A rider's boot catches this piece to swing a motorcycle's side stand down and back up.

- It stands square on a faced pad on the leg, in a socket 11.2 mm in diameter and 4 mm deep.
- The boot needs at least 100 mm of reach from the pad. Beyond 150 mm the piece would stick out too far with the stand folded.
- A boot must not slide off the end, and the end must not be sharp.
- Worst load: a 300 N kick across the end with the leg against its stop.
- The leg, of 42CrMo4, is oil quenched, tempered and plated with this piece already in place.
- Rain, mud and road salt.
- Yearly need: 20,000.

A straight 11 mm rod with a 17 mm ball is enough. The ball's centre is 120 mm from the root, or 116 mm from the pad, and the tip reaches 124.5 mm. The ball stops the boot sliding off and leaves no edge.

The kick bends the rod most at the edge of its 3.5 mm fillet weld: 300 N × 112.5 mm / 131 mm³ = 258 MPa. I choose 23MnB4, a boron steel that heads well when soft and gains strength in the leg's own quench, so the peg needs no heat treatment of its own.

Cold heading makes it from 11 mm wire with almost no waste. The ball takes about 26 mm of wire, or 2.4 diameters, and is upset in two blows. The other end has a 0.5 mm chamfer to enter the socket.

CAD program (CadQuery, mm):

```python
"""Toe peg."""

import cadquery as cq

EDGE = 0.5
PEG_D = 11
PEG_L = 120
BALL_D = 17

peg = (
    cq.Workplane("XY")
    .circle(PEG_D / 2)
    .extrude(PEG_L)
    .faces("<Z")
    .edges()
    .chamfer(EDGE)
)
ball = cq.Workplane("XY", origin=(0, 0, PEG_L)).sphere(BALL_D / 2)

result = peg.union(ball)
```
